- Lower half of the socket that joins a drone's left tail panel to its boom. The tail slides off for transport.
- Datum: boom axis at the boom's rear end; x runs into the panel, in its plane, and y forward. The halves meet in that plane.
- Boom: 22 mm carbon tube, pushed in from the front until it stops at y 0.
- Panel: foam, from x 22.1, about 15 mm thick. Its 8 mm spar lies at y 46 and starts at x 14.4.
- Flap's hinge dowel: 2 mm, at y 21, from x 17.
- Catch: a sprung 4 mm bolt in the panel, at y 69. It passes through the upper half into the boom and holds the tail on.
- Electrical plug: 8 x 4 mm, on the boom's axis, from 5.5 mm inside its end to 7 mm behind it, with flanges 1.85 mm apart; it must float 0.25 mm. Its lead enters the panel at y 60.
- Air load: 17 N on the panel, about 200 mm out.
- Outdoors; rigged daily.
- 2,000 a year.

Taken as a cantilever, the panel brings 17 N × 0.2 m = 3.4 N m to its root, and it comes through an 8 mm tube. The spar therefore lies in a long bed: this half runs on as a cradle under the panel to x 54, which gives about 40 mm of bonded length.

PA6-GF30 is stiff and moulds the whole half, with draft away from the joint. The bore is 22.2 mm, so the boom slides with 0.1 mm of room all round, and cones at its edges lead the boom in. On the side away from the panel the sleeve is open between a 16 mm collar and the end cap.

A wall 1.9 mm thick at its rim and about 1.6 mm at the plug stops the boom, and its window holds the plug by the flanges with 0.25 mm of float. Two 2.2 mm screws, with sunk heads, and adhesive join this half to the upper one.

The part in build123d (millimetres):

```python
"""Tail foot lower left. Here the boom's axis is x 0, z 0, its rear end lies at y 1048, and y runs aft. The right half is drawn first, then mirrored, so the finished part's panel lies toward -x."""

import math
from functools import cache
from build123d import *

CUT, KEEP = Mode.SUBTRACT, Mode.INTERSECT
DRAFT = 1
GLUE = 0.1  # bond line
EDGE = 3  # blunt trailing edge of moulded foam
FILLET_LINE = (125, -0.155)
FILLET_W = 43
BOOM_D = 22
BOOM_BACK = 1048
SLEEVE_D = 25.4
TAIL_ROOT = 22
TAIL_LEAD, TAIL_TRAIL, TAIL_CREST = (920, 0.047), (1067, -0.018), (7, -0.001)
TAIL_SPAR_Y = 1002
TAIL_SPAR_D = 8
TAIL_SPAR_FROM = 14.4
CRADLE_HALF, CRADLE_END = 5.6, 54  # the spar's bed in the foot, whose lower half runs on under the panel
TAIL_PLUG = (8, 4)
PLUG_FLOAT = 0.25
TAIL_CATCH_Y, TAIL_CATCH_Z, TAIL_LEAD_Y = 979, 3.6, 988
FOOT_NOSE, FOOT_COLLAR, FOOT_CAP, FOOT_END = 906, (946, 962), 1040, 1078
TAIL_FOOT_SCREWS, TAIL_FOOT_BOSSES = [(18, 958), (18, 1015)], (6.4, 5.5)
RUDDER = dict(trail=TAIL_TRAIL, trail_z=0, hinge=(1027, 0), nose=5.3, root=24, cap=15, gap=8, tip=347, pin_from=17, link=66, servo_z=-1.3, travel=25)
HINGE_PIN_D = 2
BOLT_W = 4


def along(size, x):
    return size[0] + size[1] * x


def outline(points, z=0, r=0, way=1, on=Plane.XY):
    """A sketch through the points, its corners rounded, that lies at z and faces up or down."""
    face = Face(Wire.make_polygon([Vector(x, y, z) for x, y in points]))
    if r:
        face = face.fillet_2d(r, face.vertices())
    return on * (face if face.normal_at().Z * way > 0 else -face)


def patch(x0, x1, y0, y1, z=0, r=0, way=1, on=Plane.XY):
    x0, x1 = sorted((x0, x1))
    return outline([(x0, y0), (x1, y0), (x1, y1), (x0, y1)], z, r, way, on)


def block(x0, x1, y0, y1, z0, z1):
    return Solid.make_box(abs(x1 - x0), abs(y1 - y0), abs(z1 - z0), Plane((min(x0, x1), min(y0, y1), min(z0, z1))))


def rod(a, b, d, tip=None):
    run = Vector(b) - Vector(a)
    start = Plane(a, z_dir=run)
    return Solid.make_cone(d / 2, tip / 2, run.length, start) if tip not in (None, d) else Solid.make_cylinder(d / 2, run.length, start)


def bores(d, z0, z1, spots=((0, 0),), on=Plane.XY, draft=0):
    return [on * rod((x, y, z0), (x, y, z1), d, d - 2 * abs(z1 - z0) * math.tan(math.radians(draft))) for x, y in spots]


def bosses(d, z0, z1, spots=((0, 0),), on=Plane.XY, draft=DRAFT):
    """Round features that are d across at z0 and narrow toward z1."""
    return bores(d, z0, z1, spots, on, draft)


def blunted(solid, r, way):
    """The solid with a radius round its end that lies furthest that way. Cut from a piece, it leaves a round inside corner."""
    return solid.fillet(r, solid.faces().sort_by(Axis((0, 0, 0), way))[-1].edges())


ACROSS = Plane.YZ  # sketches in (y, z), height along x


def foil(x, lead, trail, crest, belly, line, fade=2, edge=EDGE, nose=0, wall=0, last=1, fillet_rise=()):
    """An aerofoil across x about the chord line z = line(y). With a wall it is the room inside, which ends at the share last of the chord."""
    points, first = [], 1.3 * wall / (trail - lead)
    for k in range(-10, 11):
        s = first + (last - first) * (1 - math.cos(k * math.pi / 20))
        y = lead + s * (trail - lead) - nose * max(0, 1 - s / 0.45) ** 3
        power, size, way = (1, crest, 1) if k < 0 else (fade, belly, -1)
        peak = 1 / (1 + 2 * power)
        rise = size * math.sqrt(s / peak) * ((1 - s) / (1 - peak)) ** power + edge / 2 * s
        if wall:
            rise = (rise - wall) * math.sqrt(max(0, 1 - first / s))
        if k + 10 < len(fillet_rise):
            rise += fillet_rise[k + 10] * min(1, max(0, 1 - (x - along(FILLET_LINE, y)) / FILLET_W)) ** 2
        points.append(Vector(x, y, line(y) + way * rise))
    return Wire([Edge.make_spline(points, parameters=list(range(21))), Edge.make_line(points[-1], points[0])])


def tail_foil(x, **shape):
    return foil(x, along(TAIL_LEAD, x), along(TAIL_TRAIL, x), along(TAIL_CREST, x), along(TAIL_CREST, x), lambda y: 0, fade=1, **shape)


DUCT_X, FOOT_BORE, STOP_T = BOOM_D / 2 + 2, BOOM_D + 0.2, 1.9
CRADLE = (TAIL_SPAR_Y - CRADLE_HALF, TAIL_SPAR_Y + CRADLE_HALF)


def foot_notches():
    """Beds of spar and hinge pin, and the way of the servo's lead."""
    return [*bores(TAIL_SPAR_D + GLUE, TAIL_SPAR_FROM - 0.5, CRADLE_END + 1, [(TAIL_SPAR_Y, 0)], ACROSS), *bores(HINGE_PIN_D + GLUE, RUDDER["pin_from"], TAIL_ROOT + 1, [RUDDER["hinge"]], ACROSS),
            *bores(4, TAIL_ROOT - 3, TAIL_ROOT + 1, [(TAIL_LEAD_Y, 0)], ACROSS)]


def bolt_notch(reach=TAIL_ROOT + 1):
    return Solid.extrude_taper(patch(5, reach, TAIL_CATCH_Y - BOLT_W / 2 - 0.3, TAIL_CATCH_Y + BOLT_W / 2 + 0.3), (0, 0, TAIL_CATCH_Z + BOLT_W / 2 + 0.2), DRAFT)


def tail_foot(way):
    """The upper (way 1) or lower half of the right socket, which slides over the boom's end."""
    crown = FOOT_END - SLEEVE_D / 2
    with BuildPart() as foot:
        add([rod((0, FOOT_NOSE, 0), (0, crown, 0), SLEEVE_D), Pos(0, crown, 0) * Rot(90, 0, 0) * Solid.make_sphere(SLEEVE_D / 2)])
        add(Solid.make_loft([tail_foil(4), tail_foil(CRADLE_END + 1)], ruled=True))
        fillet(foot.edges(Select.NEW), 0.8)
        add(rod((DUCT_X - 0.5, TAIL_SPAR_Y, 0), (DUCT_X - 0.5, crown - 2, 0), 7))
        tongue = [(TAIL_ROOT, CRADLE[0]), (CRADLE_END, CRADLE[0]), (CRADLE_END, CRADLE[1]), (TAIL_ROOT, CRADLE[1])] if way < 0 else []
        extrude(outline([(-20, 900), (TAIL_ROOT, 900), *tongue, (TAIL_ROOT, 1100), (-20, 1100)], way=way), 20, taper=0.6, mode=KEEP)
        room = Solid.make_loft([tail_foil(x, wall=1.3, last=0.88) for x in (6, TAIL_ROOT)], ruled=True) & Solid.extrude_taper(patch(7, TAIL_ROOT - 1.6, 900, 1100, way=way), (0, 0, way * 10), DRAFT)
        add(room.solid().fillet(0.7, room.faces().sort_by(Axis.X)[-1].edges().filter_by(GeomType.BSPLINE)), mode=CUT)
        add([bosses(7.2 if way < 0 else 5.2, way * high, 0, [spot])[0] for spot, high in zip(TAIL_FOOT_SCREWS, TAIL_FOOT_BOSSES)])
        for x0, (y0, y1), high in ((TAIL_SPAR_FROM, CRADLE, 6.2), (RUDDER["pin_from"] - 1, (RUDDER["hinge"][0] - 2.4, RUDDER["hinge"][0] + 2.4), 4.6)):
            extrude(patch(x0, TAIL_ROOT - 1, y0, y1, way * high, way=-way), high, taper=0.6)
        stop = Solid.extrude_taper(patch(-13, 13, BOOM_BACK, BOOM_BACK + STOP_T, way * 12, way=-way), (0, 0, -way * 24), 0.8)  # ends the boom's travel and holds the plug
        bore, behind_stop = rod((0, FOOT_NOSE - 1, 0), (0, crown, 0), FOOT_BORE).cut(stop).solids().sort_by(Axis.Y)
        add([bore, blunted(behind_stop, 0.8, (0, -1, 0))], mode=CUT)
        w, h = (side / 2 + PLUG_FLOAT for side in TAIL_PLUG)
        add([Pos(0, crown, 0) * Rot(90, 0, 0) * Solid.make_sphere(FOOT_BORE / 2), block(-w, w, BOOM_BACK - 1, BOOM_BACK + 3, -h, h)], mode=CUT)
        add([rod((0, y, 0), (0, y + 2, 0), FOOT_BORE + 1.4, FOOT_BORE - 0.1) & block(0, side * 20, y, y + 2, -20, 20) for y, side in ((FOOT_NOSE, 1), (FOOT_COLLAR[0], -1), (FOOT_CAP, -1))], mode=CUT)  # lead-ins
        add(block(9, DUCT_X + 1.4, BOOM_BACK - 8, BOOM_BACK + 11, -1.7, 1.7), mode=CUT)  # way of the servo lead
        add([block(-20, 0, FOOT_NOSE - 1, FOOT_COLLAR[0], -20, 20), block(-20, 0, FOOT_COLLAR[1], FOOT_CAP, -20, 20)], mode=CUT)
        add(foot_notches(), mode=CUT)
        if way > 0:
            add([bolt_notch(), *bores(1.75, 0, 5.1, TAIL_FOOT_SCREWS)], mode=CUT)
        else:
            add(bosses(4.7, -10, -1.9, TAIL_FOOT_SCREWS) + bores(2.4, 0, -3, TAIL_FOOT_SCREWS), mode=CUT)
    return foot.part


@cache
def make_tail_foot_lower_right():
    return tail_foot(-1)


shape = make_tail_foot_lower_right()

result = mirror(shape, about=Plane.YZ)
```
